- First gear of a toy's track drive, on the motor's shaft. Two per toy, 100,000 a year.
- Motor: shaft 2.0 across, standing 9.0 out of its face. A case wall ends 1.6 from that face.
- Driven gear: PA6, module 0.5, 46 teeth, 20° pressure angle, profile shift -0.3. It lies 3.5 to 6.5 from the motor's face, on a centre distance of 14.05.
- Ratio: 4.6 to 1.
- Load: 1.6 N mm at the motor's current limit. It normally runs at about 10,000 rpm, greased.
- It must sit in the right place without measuring, and stay there for the toy's life.

A ratio of 4.6 on 46 teeth gives 10 teeth. That few would be undercut, so the profile is shifted by +0.3, which matches the -0.3 of its mate and keeps the centre distance. The tooth force is only 1.6 / 2.5 = 0.64 N, so strength is no issue; wear and noise at 10,000 rpm are. Acetal runs well on PA6 and is moulded to size.

The bore is 1.95 for a 2.0 shaft, a press fit with about 1 mm of wall left under the teeth. It is 6.8 deep and, less the lead-in and the chamfer on the shaft's tip, grips for about 6.3 mm, far longer than the mesh needs, because plastic relaxes with time.

Beyond that the bore steps down to a 1.2 vent. The shaft's tip meets the step and sets the position, 0.6 clear of the case wall, while trapped air escapes. A lead-in starts the press. Teeth and bore form in one half of the mould, so they stay concentric.

CAD program (build123d, mm):

```python
"""Pinion. Its end toward the motor lies in z = 0, 2.2 from the motor's face, and z points away from the motor.

MOTOR_FACE and PINION_X are measured from the toy's middle.
"""

import math
from build123d import *

Z = Vector(0, 0, 1)
SIDES = (1, -1)
PIN_D = 2.0
PRESS = 0.05
LEAD = 0.3
MODULE = 0.5
PINION_TEETH = 10
SHIFT = 0.3
BACKLASH = 0.08
MOTOR_SHAFT_L = 9.0
MOTOR_FACE = 30.0
PINION_X = 32.2
PINION_L = 7.8
VENT = 1.2


def tan(degrees):
    return math.tan(math.radians(degrees))


def peg(at, way, d, length, draft=0.0):
    """A round boss or hole of diameter d at its root, narrowing by the draft."""
    seat = Plane(origin=at, z_dir=way)
    return Solid.make_cone(d / 2, d / 2 - length * tan(draft), length, seat) if draft else Solid.make_cylinder(d / 2, length, seat)


def drawn(face, way, draft=0.0):
    """A face extruded along a vector, narrowing by the draft."""
    if not draft:
        return Solid.extrude(face, way)
    on = Plane(origin=face.center(), z_dir=way)
    flat = on.to_local_coords(face)
    prism = Solid.extrude_taper(flat if flat.normal_at().Z > 0 else -flat, Z * way.length, draft)
    return on.from_local_coords(prism if prism.center().Z > 0 else prism.mirror(Plane.XY))


def outline(points, on=Plane.XY, r=0.0):
    """A polygon on a plane, with corners of radius r."""
    with BuildSketch() as sketch:
        Polygon(*points, align=None)
        if r:
            fillet(sketch.vertices(), r)
    return on * sketch.face()


def turned(points, r=0.0):
    """A section of (radius, z) points revolved about z."""
    return Solid.revolve(outline(points, Plane.XZ, r), 360, Axis.Z)


def bore(at, way, d, length, lead=LEAD):
    """A hole with a lead-in at its mouth."""
    return Plane(origin=at, z_dir=way) * turned([(0, 0), (d / 2 + lead, 0), (d / 2, lead), (d / 2, length), (0, length)])


def teeth(module, count, shift, z0, z1, turn=0.0):
    """Involute teeth of 20 degrees; the first points along x, turned on by so many pitches."""
    pitch, rise = module * count / 2, math.radians(20)
    base, tip, root = pitch * math.cos(rise), pitch + module * (1 + shift), pitch - module * (1.25 - shift)
    involute = lambda angle: math.tan(angle) - angle
    half = lambda r: (math.pi / 2 + 2 * shift * math.tan(rise)) / count - BACKLASH / 4 / pitch + involute(rise) - involute(math.acos(min(base / r, 1)))
    spot = lambda k, r, s: Vector(r, 0, z0).rotate(Axis.Z, 360 * (k + turn) / count + s * math.degrees(half(r)))
    low, edges = max(base, root), []
    for k in range(count):
        for s in SIDES:
            edges.append(Edge.make_three_point_arc(spot(k, low, s), spot(k, (low + tip) / 2, s), spot(k, tip, s)))
            if root < low:
                edges.append(Edge.make_line(spot(k, root, s), spot(k, low, s)))
        edges += [Edge.make_line(spot(k, tip, -1), spot(k, tip, 1)), Edge.make_line(spot(k, root, 1), spot(k + 1, root, -1))]
    return drawn(Face(Wire.combine(edges, 1e-6)[0]), Z * (z1 - z0))


def pressed_bore(d, depth, rest, length):
    """A bore that grips its shaft: a lead-in at z = 0, and at its depth a step that ends the press."""
    return [bore((0, 0, 0), Z, d - PRESS, depth), peg((0, 0, 0), Z, rest, length)]


with BuildPart() as pinion:
    add(teeth(MODULE, PINION_TEETH, SHIFT, 0, PINION_L))
    add(pressed_bore(PIN_D, MOTOR_FACE + MOTOR_SHAFT_L - PINION_X, VENT, PINION_L), mode=Mode.SUBTRACT)

result = pinion.part
```
